Something has to grip and cushion the battery on top of a quadcopter's frame plate. Origin at the frame's centre, x aft.

The battery, 161 g, lies crosswise: 34 mm along x, centred at x = 7, and 75 mm along y. A strap pulls it down through two slots in the frame, whose inner edges are at x = -8.5 and 22.5, and at x = -8 and 22 on the frame's top face, where they are chamfered by 0.5 mm; keep these open. Screw heads 1.65 mm high stand on the frame under the battery at (±12, ±27) and (0, ±34), and must never dent its soft cells. An arrow-shaped window in the frame, with corners (-3.5, 0), (14, -8), (11, 0) and (14, 8), shows the nose and should stay visible when the battery is off. Landings reach ten g. 3,000 a year, used outdoors.

Dented cells are the danger here, so height comes first. A 3 mm pad lifts the battery 1.35 mm clear of the screw heads.

Rubber grips the battery's film and stops it sliding under the strap. I choose EPDM, which weathers well, as self-adhesive sheet that is die-cut and stuck to the frame.

The pad is 30 mm along x, which brings it right up to the chamfer of each strap slot, 0.5 mm short of the slot's wall, and 32 mm along y, which keeps it inside the screw heads. The arrow is cut through it to match the frame's. Two half-round notches of 5 mm sit in its sides at x = 13.5. About 820 mm² of rubber remains. At ten g the battery presses with 16 N, or 0.02 MPa, so the pad hardly sinks and the clearance holds. The strap's pull comes on top and should be checked.

The part in build123d (millimetres):

```python
"""Battery pad."""

from math import radians, sin, tan
from build123d import *

BATTERY_X = 7
ARROW = [(-3.5, 0, 1.1), (14, -8, 1.1), (11, 0, 2), (14, 8, 1.1)]
PAD_SIZE, PAD_NOTCH_X, PAD_NOTCH_D = (30, 32, 3), 13.5, 5       # lifts the battery off the screw heads


def rounded(corners):
    """A polygon of (u, v) or (u, v, corner radius)."""
    points, turns = [Vector(*c[:2]) for c in corners], []
    for k, (point, corner) in enumerate(zip(points, corners)):
        back, on = (points[k - 1] - point).normalized(), (points[(k + 1) % len(points)] - point).normalized()
        radius, half = sum(corner[2:]), radians(back.get_angle(on) / 2)
        leg = radius / tan(half)
        turns.append((point + back * leg, point + (back + on).normalized() * (radius / sin(half) - radius), point + on * leg) if radius else (point,))
    edges = [Edge.make_three_point_arc(*turn) for turn in turns if len(turn) == 3]
    edges += [Edge.make_line(a[-1], b[0]) for a, b in zip(turns, turns[1:] + turns[:1]) if (a[-1] - b[0]).length > 1e-6]
    with BuildSketch() as shape:
        face = Face(Wire(edges))
        add(face if face.normal_at().Z > 0 else -face)
    return shape.sketch


def battery_pad_outline():
    with BuildSketch() as pad:
        with Locations((BATTERY_X, 0)):
            RectangleRounded(*PAD_SIZE[:2], 2)
        with Locations((PAD_NOTCH_X, 0)), GridLocations(0, PAD_SIZE[1], 1, 2):
            Circle(PAD_NOTCH_D / 2, mode=Mode.SUBTRACT)
        add(rounded(ARROW), mode=Mode.SUBTRACT)
    return pad.sketch


with BuildPart() as pad:
    extrude(battery_pad_outline(), PAD_SIZE[2])

result = pad.part
```
